Design the rim that joins a foam-filled tyre to the stub axle of a 40 kg skid-steered robot. Distances run outward from the robot's side wall.

- Axle: 20 mm diameter from a shoulder at 47 mm to 64.5 mm, then M12. A 6 mm key, 14 mm long with round ends, stands in it. A 30 mm washer and a nut clamp the rim.
- A bearing housing, 52 mm in diameter, reaches out to 45 mm.
- Tyre: 4 inch bead, bore 99.5 mm, 50 mm wide when free, middle at 50 mm. It cannot be levered over a fixed flange.
- A loose flange ring closes the inboard side at 26 mm, with six M3 screws on a 96 mm circle.
- Nothing may stand beyond 90 mm.
- Loads: 196 N down, 157 N sideways at the tread (radius 117 mm), 21 N m reversing, 42 N m if jammed.
- Indoors, with some damp. 800 a year.

Because the tyre cannot pass a flange, the rim has only its outboard one, 124 mm across and 3 mm thick. The seat is 102 mm in diameter, so it stretches the 99.5 mm bore, and 48 mm wide, so the bead is squeezed by 2 mm.

The barrel reaches inward over the bearing housing. Its 90 mm bore clears the 52 mm housing by 19 mm all round. Six spokes, 9 mm wide, join it to a hub 18 mm long. Between them the barrel is 3 mm thick. In line with them it stays 6 mm, which gives the M3 threads their metal.

At 42 N m the key presses on the hub with 42 / 0.010 / (8 × 2.5) = 210 MPa. 6061-T6 yields at 240 MPa, so aluminium just holds. A recess 34 mm across takes the washer. The rim is turned from both sides, then the spokes are milled and the keyway broached.

The model, in FreeCAD:

```python
"""Wheel rim."""

import FreeCAD as App
import Part
from FreeCAD import Vector

PITCH = {2: 0.4, 2.5: 0.45, 3: 0.5, 4: 0.7, 5: 0.8, 6: 1, 8: 1.25, 10: 1.5, 12: 1.75}
RING_TAP = 8
TRACK = 366
RIM_D, RIM_W, RIM_FLANGE_D, RIM_FLANGE, RIM_BORE = 102, 48, 124, 3, 90  # 4 inch bead seat
RIM_HUB_L, RIM_WALL, SPOKES, SPOKE_W, RING_PCD = 18, 3, 6, 9, 96
CHASSIS_W = 266
WALL_X = CHASSIS_W / 2
AXLE_D = 20
KEY = 6
HUB_Z = 47
UP = Vector(0, 0, 1)


def ring(shape, count):
    return [shape.rotated(Vector(0, 0, 0), UP, k * 360 / count) for k in range(count)]


def half_section(points):
    """The (radius, z) section of a turned piece. A third number breaks that corner by so much."""
    corners = []
    for before, here, after in zip([points[-1], *points], points, [*points[1:], points[0]]):
        corner = Vector(here[0], 0, here[1])
        if len(here) > 2:
            for p in (before, after):
                corners.append(corner + (Vector(p[0], 0, p[1]) - corner).normalize() * here[2])
        else:
            corners.append(corner)
    return Part.Face(Part.makePolygon([*corners, corners[0]]))


def drilled(place, d, depth):
    """A blind hole that ends in the point of a 118 degree drill."""
    point = Part.makeCone(d / 2, 0, 0.3 * d, place + UP * depth)
    return Part.makeCylinder(d / 2, depth, place).fuse(point)


def tapped(place, m, depth):
    """A blind thread, drilled three pitches deeper."""
    thread = Part.makeCylinder(m / 2, depth, place)
    return thread.fuse(drilled(place, m - PITCH[m], depth + 3 * PITCH[m]))


def keyway(bore, key, z, length):
    """A hub's keyway to DIN 6885, toward +x."""
    return Part.makeBox(bore / 2 + key / 2 - 0.2, key, length, Vector(0, -key / 2, z))


RIM_INSIDE = TRACK / 2 - WALL_X - RIM_W / 2
RIM_FACE = RIM_INSIDE + RIM_W + RIM_FLANGE

bore, seat, flange, hub_end = AXLE_D / 2, RIM_D / 2, RIM_FLANGE_D / 2, HUB_Z + RIM_HUB_L
section = half_section([(bore, HUB_Z, 0.5), (RIM_BORE / 2, HUB_Z), (RIM_BORE / 2, RIM_INSIDE), (seat, RIM_INSIDE, 0.5), (seat, RIM_INSIDE + RIM_W), (flange, RIM_INSIDE + RIM_W, 0.5),
                        (flange, RIM_FACE, 0.8), (seat - 1, RIM_FACE), (seat - 4, RIM_FACE - 3), (17, RIM_FACE - 3, 0.8), (17, hub_end), (bore, hub_end, 0.5)])
rim = section.revolve(Vector(0, 0, 0), UP, 360)

base = Vector(0, 0, RIM_INSIDE)
windows = Part.makeCylinder(seat - RIM_WALL, RIM_FACE, base).cut(Part.makeCylinder(21, RIM_FACE, base))
spoke = Part.makeBox(seat, SPOKE_W, RIM_FACE, Vector(0, -SPOKE_W / 2, RIM_INSIDE))
windows = windows.cut(ring(spoke, SPOKES))
for window in windows.Solids:
    corners = [e for e in window.Edges if e.BoundBox.ZLength > RIM_FACE / 2]
    rim = rim.cut(window.makeFillet(6.5, corners))

rim = rim.cut(keyway(AXLE_D, KEY, HUB_Z, RIM_HUB_L))
for thread in ring(tapped(Vector(RING_PCD / 2, 0, RIM_INSIDE), 3, RING_TAP), SPOKES):
    rim = rim.cut(thread)

result = rim.removeSplitter()
Part.show(result)
```
